With its near half, this far half of a ball launcher's cabinet core leads 40 mm balls from x 163 round a 126×12 rotor at 108/243, and up at x 0. Places are x/height in mm from the riser's axis and floor, depths from the joint plane: the core spans −136/84 to 236/298, 25 deep; it traps M6 nut bars (19×43×6.4; x −95, −20, 90, 190), an M4 square nut (x 54), a 3 mm pawl (−33/232), the rotor's 12 mm bush and a 38×48 socket panel (rear, height 119), and passes M5 bolts (−76/285, −56/285, 40/285), M4 screws (−96/114, −108/247, −40/264, 202/242, 140/120) and 3.5 mm joining screws (−122/282, −122/170, 10/100, 120/100, 222/100, 218/228, 34/250). Outside sit a motor plate at depth 35 (4 mm holes 77/215.9, 139/215.9; screws 77/206.9, 139/206.9, 108/178.9), a hatch (−23/161 to 60/233; M4 screws −12/172, 49/223) and a 12.5 mm fuse holder (80/148, depth 70); leads pass through the web (50×36 at −73/248) and the top (x −98 to −26); 4,000 yearly.

So many seats in one piece, 4,000 times a year, call for injection moulding, in ABS. Outer walls and web are 3 mm.

The channel is 44 mm wide and 22 mm deep in this half, which leaves a 40 mm ball 2 mm on every side. The rotor turns in a 130 mm recess.

The nut bars lie across both halves, so each base screw pulls on both. Their screw holes are centred on the joint plane, half in each piece, and need no slides in the mould. Tubes round the M5 bolts and the five M4 screws that pass through run the full depth to the joint, so tightening bears on them and not on the web. The hatch's two M4 screws go into 6 mm inserts, in bosses that end at depth 14.5.

Two pegs locate the motor plate. The second is cut to 3 mm along the line between them, so it only stops the plate from turning. The fuse holder stands on a hollow 20 mm tower. An opening in the web under the hatch gives access to the channel.

The part in CadQuery (millimetres):

```python
"""Far core. X is the brief's x and Y its height, with the joint plane at Z = 0. It is drawn with its depth toward +Z; the mirror at the end turns that to -Z."""

from math import radians, tan
import cadquery as cq

DRAFT, FINE_DRAFT = 1.0, 0.6
LARGE_PILOT, LARGE_CLEAR, LARGE_BOSS, LARGE_WELL = 2.8, 3.9, 7.0, 7.4  # for 3.5 tapping screws
WELL_FLOOR = 4.5
BASE_SCREWS, NUT_BAR = [-95, -20, 90, 190], (19.05, 43, 6.35)  # each screw's nut is a bar across both halves of the core
REAR, FRONT, BOTTOM, TOP = -136, 236, 84, 298
CORE_HALF, CORE_WALL = 25, 3
WEB = CORE_HALF - CORE_WALL
ROTOR_X, ROTOR_Z = 108, 243
JOIN_SCREWS = [(-122, 282), (-122, 170), (10, 100), (120, 100), (222, 100), (218, 228), (34, 250)]
PAWL_AT, CLAMPED = (-33, 232), 3  # one more screw clamps the pawl, 3 thick
MAST_BOLTS = [(-76, 285), (-56, 285), (40, 285)]
MAST_POST = 10.5
COVER_SCREWS = [(-96, 114), (-108, 247), (-40, 264), (202, 242), (140, 120)]
WINDOW_AT, WINDOW = (-73, 248), (50, 36)  # cable ways
HATCH_OPENING = (55, 222)
HATCH_SCREWS = [(-12, 172), (49, 223)]
HATCH_INSERT = 6
FUSE_AT, FUSE_TOWER, FUSE_SEAT, FUSE_HOLE, FUSE_WALL = (80, 148), 20, 70, 12.5, 2
SOCKET_Z = 119
SOCKET = (38, 48)
CHANNEL, BALL_RING, RISER_BEND = 44, 55, 60
ROTOR_D = 126
ROTOR_WIDE = 12
ROTOR_HUB = 13.6
BUSH_D = 12
BUSH_FLANGE = 2
BUSH_SEAT = ROTOR_HUB + 0.2 + BUSH_FLANGE
MODULE = 1
PINION_TEETH = 18
FEED_TEETH = 46
MOTOR_Z = ROTOR_Z - MODULE * (PINION_TEETH + FEED_TEETH) / 2 - 0.1  # a tenth apart, for the moulding's scatter
MOTOR_POSTS = [(ROTOR_X + x, MOTOR_Z + y) for x, y in [(-31, -4), (31, -4), (0, -32)]]
MOTOR_PEGS = [(ROTOR_X + x, MOTOR_Z + y) for x, y in [(-31, 5), (31, 5)]]
MOTOR_SEAT = 35
PEG_D = 4
INLET_X, ROD_X, CONDUIT_X, DECK_SCREW_X = ROTOR_X + BALL_RING, -88, -30, 54


def lean_over(length, lean=FINE_DRAFT):
    return length * tan(radians(lean))


def cabinet(inset=0.0):
    """The cabinet's outline, drawn in by inset."""
    x0, x1, y0, y1 = REAR + inset, FRONT - inset, BOTTOM + inset, TOP - inset
    sketch = cq.Sketch().polygon([(x0, y0), (x1, y0), (x1, y1), (x0, y1), (x0, y0)])
    for x, y, radius in [(x0, y0, 9), (x1, y0, 9), (x1, y1, 50), (x0, y1, 15)]:
        corner = cq.selectors.NearestToPointSelector((x, y, 0))
        sketch = sketch.vertices(corner).fillet(radius - inset).reset()
    return sketch


def rect(x0, x1, y0, y1):
    return cq.Sketch().push([((x0 + x1) / 2, (y0 + y1) / 2)]).rect(abs(x1 - x0), abs(y1 - y0)).reset()


def pad(size, centre):
    (x, y), w, h = centre, size[0] / 2, size[1] / 2
    return rect(x - w, x + w, y - h, y + h)


def block(sketch, root, tip, lean=FINE_DRAFT):
    """A sketch extruded from root to tip, its walls leaning in by lean."""
    return cq.Workplane("XY", origin=(0, 0, root)).placeSketch(sketch).extrude(tip - root, taper=lean)


def posts(points, d, root, tip, lean=FINE_DRAFT):
    """Drafted round bosses, d across at the tip."""
    high, at, way = abs(tip - root), cq.Vector(0, 0, root), cq.Vector(0, 0, tip - root)
    if lean:
        post = cq.Solid.makeCone(d / 2 + lean_over(high, lean), d / 2, high, at, way)
    else:
        post = cq.Solid.makeCylinder(d / 2, high, at, way)
    return cq.Workplane("XY").pushPoints(points).eachpoint(lambda loc: post.moved(loc), True)


def wells(points, d, mouth, floor):
    """Drafted round holes, d across at the floor."""
    return posts(points, d, mouth, floor)


def holes(points, d, start, end):
    return posts(points, d, start, end, 0)


def pilots(points, d, mouth, floor):
    """Drafted holes for tapping screws, d across half way down."""
    return wells(points, d - lean_over(abs(floor - mouth)), mouth, floor)


def ball_channel(half, top, root, tip, lean=FINE_DRAFT):
    """Down from the inlet, round the rotor, and up into the column."""
    low = ROTOR_Z - BALL_RING
    narrow = half - lean_over(abs(tip - root), lean)
    section = [(-half, root), (half, root), (narrow, tip), (-narrow, tip)]

    def across(plane, x, y):
        return cq.Workplane(plane, origin=(x, y, 0)).polyline(section).close()

    riser_y = low + RISER_BEND
    return (
        across("XZ", INLET_X, ROTOR_Z).extrude(ROTOR_Z - top)
        .union(across("XZ", INLET_X, ROTOR_Z).revolve(90, (-BALL_RING, 0), (-BALL_RING, -1)))
        .union(across("YZ", RISER_BEND, low).extrude(ROTOR_X - RISER_BEND))
        .union(across("XZ", 0, riser_y).revolve(90, (RISER_BEND, 0), (RISER_BEND, 1)))
        .union(across("XZ", 0, riser_y).extrude(riser_y - top))
    )


def nut_pocket(body, x, wall, way, thread, size):
    """Half of a pocket that traps a square nut or a bar against the inside of a wall; way is +1 above that wall."""
    wide, long, high = size
    body = body.union(block(rect(x - wide / 2 - 2.4, x + wide / 2 + 2.4, wall - way, wall + way * (high + 2.9)), WEB, 0))
    body = body.cut(block(rect(x - wide / 2 - 0.3, x + wide / 2 + 0.3, wall, wall + way * (high + 0.7)), 0, WEB))
    if long < WEB:
        body = body.union(block(rect(x - 1, x + 1, wall - way, wall + way * (high + 1.5)), WEB, long / 2 + 0.3))
    screw = cq.Workplane("XZ", origin=(x, wall - way * 4, 0)).circle((thread + 0.6) / 2).extrude(-way * (high + 9))
    return body.cut(screw)


DECK_NUT = (7, 7, 3.2)  # DIN 557 M4


def hatch_opening():
    """The stretch of the channel between the rotor and the pawl."""
    return (
        ball_channel(CHANNEL / 2 - 0.3, TOP, WEB, CORE_HALF, 0)
        .intersect(block(rect(REAR, HATCH_OPENING[0], BOTTOM, HATCH_OPENING[1]), WEB, CORE_HALF, 0))
        .edges("|Z").fillet(5)
    )


rotor, pawl, half = [(ROTOR_X, ROTOR_Z)], [PAWL_AT], CHANNEL / 2

body = block(cabinet(), 0, CORE_HALF).faces(">Z").edges().fillet(1.5)
body = body.cut(block(cabinet(CORE_WALL), 0, WEB))

# The ball channel, and the gaps in its walls for the rotor, the pawl and grit
body = (
    body.union(ball_channel(half + 2.4, TOP - 1, WEB, 0))
    .cut(ball_channel(half, TOP + 5, 0, WEB))
    .cut(wells(rotor, ROTOR_D + 4, 0, ROTOR_WIDE / 2 + 1.5))
    .cut(block(rect(-half - 4, -half + 3, PAWL_AT[1] + 10, TOP - 14), 0, CLAMPED / 2 + 0.5, 0))
    .cut(block(pad((30, 8), (ROTOR_X - 22, ROTOR_Z - BALL_RING - half)), 0, 2, 0))
    .union(posts(rotor, BUSH_D + 5, WEB, BUSH_SEAT))
    .cut(holes(rotor, BUSH_D - 0.04, BUSH_SEAT, CORE_HALF))
)

# Nuts for the base and the deck
for x in BASE_SCREWS:
    body = nut_pocket(body, x, BOTTOM + CORE_WALL, 1, 6, NUT_BAR)
body = nut_pocket(body, DECK_SCREW_X, TOP - CORE_WALL, -1, 4, DECK_NUT)

# Cable ways, and the socket panel's seat
body = (
    body.cut(block(rect(ROD_X - 10, CONDUIT_X + 4, TOP - 5, TOP + 1), 0, 9, DRAFT))
    .cut(block(pad(WINDOW, WINDOW_AT).vertices().fillet(8).reset(), WEB, CORE_HALF, 0))
    .cut(block(pad((6, SOCKET[1] + 0.8), (REAR + 1.5, SOCKET_Z)), 0, SOCKET[0] / 2 + 0.2))
)
for way in (-1, 1):
    body = body.union(block(pad((2.2, 4), (REAR + 6.6, SOCKET_Z + way * (SOCKET[1] / 2 + 0.5))), WEB, 8))

# Tubes that guide the mast's bolts and the covers' screws across the core, and bear their pull
for points, outside, bore in ((MAST_BOLTS, MAST_POST, 5.2), (COVER_SCREWS, 8.5, 4.5)):
    body = body.union(posts(points, outside, WEB, 0)).cut(wells(points, bore, CORE_HALF, 0))

# Screw wells, the motor plate's posts and pegs, and the hatch's opening and bosses
body = (
    body.union(posts(JOIN_SCREWS, LARGE_WELL + 4, WEB, 0))
    .union(posts(pawl, LARGE_WELL + 4, WEB, CLAMPED / 2))
    .cut(holes(JOIN_SCREWS, LARGE_BOSS + 0.3, 0, 1.5))
    .cut(wells(JOIN_SCREWS + pawl, LARGE_WELL, CORE_HALF, WELL_FLOOR))
    .cut(holes(JOIN_SCREWS + pawl, LARGE_CLEAR, 0, WELL_FLOOR))
    .union(posts(MOTOR_POSTS, LARGE_BOSS, CORE_HALF, MOTOR_SEAT))
)
for (x, y), (_, post_y) in zip(MOTOR_PEGS, MOTOR_POSTS):
    body = body.union(block(rect(x - 1, x + 1, post_y, y), CORE_HALF, MOTOR_SEAT))
body = (
    body.cut(pilots(MOTOR_POSTS, LARGE_PILOT, MOTOR_SEAT, WEB))
    .union(posts(MOTOR_PEGS, PEG_D, CORE_HALF, MOTOR_SEAT))
    .cut(hatch_opening())
    .union(posts(HATCH_SCREWS, 9, WEB, CORE_HALF - HATCH_INSERT - 4.5))
    .cut(holes(HATCH_SCREWS, 5, CORE_HALF, CORE_HALF - HATCH_INSERT - 2))
)

# A tower that carries the fuse holder out through the cover
body = (
    body.union(posts([FUSE_AT], FUSE_TOWER, CORE_HALF, FUSE_SEAT))
    .cut(wells([FUSE_AT], FUSE_TOWER - 2 * FUSE_WALL, WEB, FUSE_SEAT - FUSE_WALL))
    .cut(holes([FUSE_AT], FUSE_HOLE, FUSE_SEAT - FUSE_WALL, FUSE_SEAT))
)

result = body.mirror("XY")
```
